Holds a relay's 110 V coil on its iron core.

- Datum: the core's axis, and the inner face of the yoke's back; forward is positive.
- Core: shank 5.0 mm, 12.2 long from the datum face to a 6.5 mm head. It is pushed in from the front.
- Yoke: back 14 wide and 1.5 thick behind the datum face; top leg's underside 9.1 above the axis. A fence round its foot is 9.4 wide and reaches up to 9.3 below the axis.
- Winding: 11,000 turns of 0.045 mm enamelled wire (about 0.055 over the enamel), under 0.2 mm of 10 mm wide tape.
- Two 0.2 mm lead-outs go down to terminals 3.3 forward, 6.6 either side, with tops 9.8 below the axis.
- Mains terminals end 10.0 below the axis; the winding keeps 2.5 mm from them.
- Cover walls: 9.1 either side.
- The coil may reach 100 °C. 500,000 a year.

Thin walls have to stay stiff beside a hot winding, so this is flame-retardant PBT with 30% glass. The mould's halves meet in the middle of the bore, and two slides form the winding's room.

The wire needs about 11,000 x 0.055² = 33 mm². A 6.8 mm barrel and a 14 mm coil, 10 mm long, give 36 mm² and leave 3.0 mm to the mains terminals.

The bore is 5.15 mm at its middle and opens to both ends for draft. Four short ribs stand 4.9 mm apart across it and grip the core, with tapered ends toward the front to lead it in. At 12.1 mm over its flanges, the bobbin never keeps the core's shoulder off the yoke.

The rear flange is 1.2 mm thick. Its lips stand 14.3 mm apart beside the yoke's back, so the bobbin can't turn, and a notch clears the fence. Grooves 0.3 mm deep lead the wires out beside the layers.

The model, in CadQuery:

```python
"""Bobbin, modelled from the datum: z runs forward, y up.
YOKE_X, HINGE_X, CORE_Y, FENCE_TOP and EXIT_Y count from the relay's own origin, 10.5 forward of the datum and 17.8 below it."""

from math import radians, sin, tan
import cadquery as cq

DRAFT = 0.5
FIT, PLAY = 0.1, 0.3  # play along the core; play in all across the yoke's back
SEAT_W = 9.6
FENCE_TOP = 8.5
YOKE_X, YOKE_T, YOKE_R, YOKE_W = -12, 1.5, 0.8, 14
HINGE_X = 4.1
BEND = YOKE_R + YOKE_T
CORE_Y = 17.8
CORE_D = 5
POLE_H = 2.4
BOBBIN_X = YOKE_X + YOKE_T
CORE_L = HINGE_X - POLE_H - BOBBIN_X
BOBBIN_L = CORE_L - FIT  # never keeps the core's shoulder off the yoke
BOBBIN_W, REAR_T, FRONT_T = 17.4, 1.2, 0.9
BARREL_D, BORE_D = 6.8, CORE_D + 0.15
CRUSH_D, CRUSH_L, CRUSH = 0.8, 5, 0.1  # ribs in the bore, and how tight they are on the core
FRONT_FLANGE, REAR_FLANGE = (16.4, -7.8, 8.3), (BOBBIN_W, -10.2, 7.4)  # width, and reach below and above the core
LIP_TOP, LIP_H = 3.7, 1
COIL_L = BOBBIN_L - REAR_T - FRONT_T
GROOVE_DEPTH, GROOVE_Y = 0.3, (-4, -3)  # a groove leads the winding's start in beside its layers
EXIT_Y, EXIT_SIDE = 9.8, 7.5  # where a lead-out wire leaves its groove


def symmetric(half):
    """The points of an outline from its right half, listed with y rising."""
    return half + [(-x, y) for x, y in reversed(half) if x > 0]


def bobbin_waist():
    """The winding's room, drafted to both sides for the mould's slides, with a groove that widens to each side of the rear flange."""
    draft = BOBBIN_W * sin(radians(DRAFT))
    room = (
        cq.Workplane("XZ")
        .polyline(symmetric([(0, REAR_T), (BOBBIN_W, REAR_T - draft), (BOBBIN_W, REAR_T + COIL_L + draft), (0, REAR_T + COIL_L)]))
        .close()
        .extrude(BOBBIN_W, both=True)
    )
    return (
        cq.Workplane("XY")
        .polyline(symmetric([(0, GROOVE_Y[0]), (EXIT_SIDE, EXIT_Y - CORE_Y), (BOBBIN_W, EXIT_Y - CORE_Y - FIT), (BOBBIN_W, GROOVE_Y[1] + FIT), (0, GROOVE_Y[1])]))
        .close()
        .extrude(COIL_L)
        .intersect(room.translate((0, 0, -GROOVE_DEPTH)))
        .union(room)
    )


def flange(z, thick, size, low_r):
    """A flange with its rounded corners."""
    wide, low, high = size
    return (
        cq.Workplane("XY", origin=(0, 0, z))
        .center(0, (low + high) / 2)
        .rect(wide, high - low)
        .extrude(thick)
        .edges("|Z").edges(">Y").fillet(3)
        .edges("|Z").edges("<Y").fillet(low_r)
    )


bobbin = (
    flange(0, REAR_T, REAR_FLANGE, 0.5)
    .union(flange(REAR_T + COIL_L, FRONT_T, FRONT_FLANGE, 6.5))
    .cut(bobbin_waist())
    .union(cq.Workplane("XY").circle(BARREL_D / 2).extrude(BOBBIN_L))
)

# Notch over the yoke's foot and its fence
notch = cq.Workplane("XY").box(SEAT_W + PLAY, 2 * BEND, 3 * REAR_T)
bobbin = bobbin.cut(notch.translate((0, FENCE_TOP + PLAY - CORE_Y - BEND, 0)))

# Lips beside the yoke's back keep it from turning
lips = (
    cq.Workplane("XY")
    .polyline(symmetric([(BOBBIN_W / 2, REAR_FLANGE[1] + 0.5), (BOBBIN_W / 2, LIP_TOP)]))
    .close()
    .extrude(-LIP_H)
    .cut(cq.Workplane("XY").rect(YOKE_W + PLAY, 2 * BOBBIN_W).extrude(-LIP_H))
)
bobbin = bobbin.union(lips)

# Bore, drafted from the middle, with four crush ribs that lead the core in
mouth_r = BORE_D / 2 + BOBBIN_L / 2 * tan(radians(DRAFT))
bore = (
    cq.Workplane("XZ")
    .polyline([(0, 0), (mouth_r, 0), (BORE_D / 2, BOBBIN_L / 2), (mouth_r, BOBBIN_L), (0, BOBBIN_L)])
    .close()
    .revolve(360, (0, 0, 0), (0, 1, 0))
)
rib = (
    cq.Workplane("XZ")
    .polyline([
        (0, -CRUSH_L / 2),
        (CRUSH_D / 2, -CRUSH_L / 2),
        (CRUSH_D / 2, CRUSH_L / 2),
        (CRUSH_D / 4, CRUSH_L / 2 + CRUSH_D),
        (0, CRUSH_L / 2 + CRUSH_D),
    ])
    .close()
    .revolve(360, (0, 0, 0), (0, 1, 0))
    .val()
)
ribs = (
    cq.Workplane("XY", origin=(0, 0, BOBBIN_L / 2))
    .polarArray((CORE_D - CRUSH + CRUSH_D) / 2, 0, 360, 4)
    .eachpoint(lambda loc: rib.moved(loc))
)

result = bobbin.cut(bore).union(ribs)
```
